This is the outer body of a robot gripper's geared motor. Heights z run from the wrist face; screws are evenly spaced from the angle given.

- Rear cover at z 2.5: pilots in a 45 mm bore; four M2 at radius 24.5, 15°
- Magnet ring, 42 mm across, spins up to z 24
- Output bearing: 41 mm outside, 5 wide, front face at z 40.2
- Gear case behind it: 41.0 mm across; three radial M2.5 at z 33, 30°
- Front plate at z 41: fits over 53 mm; six M3 on a 47 mm circle, 0°
- Circuit board, from the rear: sockets and tabs up to 11.7 mm wide at −30°, 41°, 78° and 133°, up to z 13.5
- Motor leads: at 219° in a guide, 7.8 mm across, to radius 25.2 and z 26.9; at 240° to radius 24.6 and z 10.7
- Cable clip: one M2 at 110°, z 19
- Loads: 3.6 N·m torque; 40 N sideways at z = 124
- Sheds about 12 W indoors
- 300 a year

The bearing, gear case and rear cover must share one axis, so the steps get smaller toward the front and both bores are turned in one chucking. 6061 bar machines well and spreads the motor's heat.

The 45 mm bore clears the magnet ring by 1.5 mm and leaves a 4 mm wall. The bearing's seat is 41.02 mm, which gives room for retaining compound, and a 0.8 mm lip stops the outer ring. The wall there is 6 mm, so each M3 thread keeps about 1.5 mm of metal on both sides.

The socket windows are milled open to the rear, because the board slides in with its sockets already soldered. Two 8 mm grooves, one past the magnets and one at the board's edge, make room for the motor leads and leave 1.2 mm of wall outside them. A shallow flat faces the power socket. The three radial screws are countersunk, so their heads stay inside the 53 mm diameter.

CAD program (build123d, mm):

```python
"""Housing."""

import math
from build123d import *

BEARING_BOND = 0.02  # play at a turned bearing seat, filled by retaining compound
LEAD_IN = 0.3
CLEAR = {1.6: 1.8, 2: 2.4, 2.5: 2.9, 3: 3.4}
SINK_D = 5.7  # countersink for M2.5, ISO 10642
HOUSING_D, HOUSING_TOP = 53, 41
COVER_T = 2.5
MOTOR_BORE_D, MOTOR_BORE_TOP = 45, 27
LIP_D, LIP_T = 36, 0.8
FLAT_ANGLE, FLAT_R, FLAT_TOP = -30, 25, 9
SIDE_SCREW_ANGLES, SIDE_SCREW_Z = (30, 150, 270), 33
SIDE_SCREW_R = 25.9  # face of the sunk head
MOUNT_R, MOUNT_COUNT, MOUNT_DEPTH = 23.5, 6, 6.2
COVER_SCREW_ANGLES, COVER_SCREW_R, COVER_SCREW_DEPTH = (15, 105, 195, 285), 24.5, 6
POWER_WINDOW_W, POWER_WINDOW_TOP = 11, 8.3
FINGER_SOCKET_ANGLES, FINGER_WINDOW_W = (41, 78), 9.5
HOST_SOCKET_ANGLE, HOST_WINDOW_W, SIGNAL_WINDOW_TOP = 133, 12, 13.6
PHASE_ANGLE, PHASE_DOWN_ANGLE, PHASE_GROOVE_D, PHASE_GROOVE_R, PHASE_TURN_TOP = 240, 219, 8, 21.3, 11.2
HOST_CLAMP_ANGLE = 110
HOST_CLAMP_Z = 19
OUTPUT_OD = 41
OUTPUT_TOP = HOUSING_TOP - LIP_T
LOW = (Align.CENTER, Align.CENTER, Align.MIN)


def polar(r, angle):
    return (r * math.cos(math.radians(angle)), r * math.sin(math.radians(angle)))


def level(z):
    return Plane.XY.offset(z)


def radial(angle, r, z):
    """A plane whose normal points out from the actuator's axis; its y is up."""
    return Plane((*polar(r, angle), z), x_dir=(*polar(1, angle + 90), 0), z_dir=(*polar(1, angle), 0))


def turned(profile):
    """The solid that (radius, z) points sweep about z."""
    with BuildPart() as part:
        with BuildSketch(Plane.XZ) as section:
            with BuildLine():
                Polyline(*profile, close=True)
            make_face()
        revolve(section.sketch, Axis.Z)
    return part.part


R, C, SEAT_R = HOUSING_D / 2, LEAD_IN, (OUTPUT_OD + BEARING_BOND) / 2
HOUSING_OUTSIDE = [(R - C, COVER_T), (R, COVER_T + C), (R, HOUSING_TOP - C), (R - C, HOUSING_TOP)]
HOUSING_BORE = [(MOTOR_BORE_D / 2 + C, COVER_T), (MOTOR_BORE_D / 2, COVER_T + C), (MOTOR_BORE_D / 2, MOTOR_BORE_TOP), (SEAT_R + C, MOTOR_BORE_TOP),
                (SEAT_R, MOTOR_BORE_TOP + C), (SEAT_R, OUTPUT_TOP), (LIP_D / 2, OUTPUT_TOP), (LIP_D / 2, HOUSING_TOP)]
SIGNAL_WINDOWS = [(HOST_SOCKET_ANGLE, HOST_WINDOW_W), *[(a, FINGER_WINDOW_W) for a in FINGER_SOCKET_ANGLES]]
WINDOWS = {POWER_WINDOW_TOP: [(FLAT_ANGLE, POWER_WINDOW_W)], SIGNAL_WINDOW_TOP: SIGNAL_WINDOWS}
PHASE_GROOVES = {MOTOR_BORE_TOP: polar(PHASE_GROOVE_R, PHASE_DOWN_ANGLE), PHASE_TURN_TOP: polar(PHASE_GROOVE_R, PHASE_ANGLE)}
HOST_CLAMP_SEAT = radial(HOST_CLAMP_ANGLE, R, HOST_CLAMP_Z)
MOUNT_AT = [polar(MOUNT_R, 360 * k / MOUNT_COUNT) for k in range(MOUNT_COUNT)]
COVER_SCREW_AT = [polar(COVER_SCREW_R, a) for a in COVER_SCREW_ANGLES]

with BuildPart() as housing:
    add(turned(HOUSING_OUTSIDE + HOUSING_BORE[::-1]))
    with BuildSketch(radial(FLAT_ANGLE, FLAT_R, 0)):  # flat at the power socket
        Rectangle(HOUSING_D, 2 * FLAT_TOP)
    extrude(amount=R - FLAT_R, mode=Mode.SUBTRACT)
    for top, windows in WINDOWS.items():  # for the sockets, open to the rear
        with BuildSketch():
            for angle, width in windows:
                Rectangle(HOUSING_D, width, rotation=angle, align=(Align.MIN, Align.CENTER))
        extrude(amount=top, mode=Mode.SUBTRACT)
    for top, at in PHASE_GROOVES.items():  # for the motor's leads
        with Locations(at):
            Cylinder(PHASE_GROOVE_D / 2, top, align=LOW, mode=Mode.SUBTRACT)
    with Locations(level(HOUSING_TOP)), Locations(*MOUNT_AT):  # M3
        Hole(3 / 2, MOUNT_DEPTH)
    with Locations(level(COVER_T)), Locations(*COVER_SCREW_AT):  # M2
        Hole(2 / 2, COVER_SCREW_DEPTH)
    with Locations(*[radial(a, SIDE_SCREW_R, SIDE_SCREW_Z) for a in SIDE_SCREW_ANGLES]):
        CounterSinkHole(CLEAR[2.5] / 2, SINK_D / 2, R - LIP_D / 2, 90)
    with Locations(HOST_CLAMP_SEAT):  # M2
        Hole(2 / 2, R - SEAT_R)

result = housing.part
```
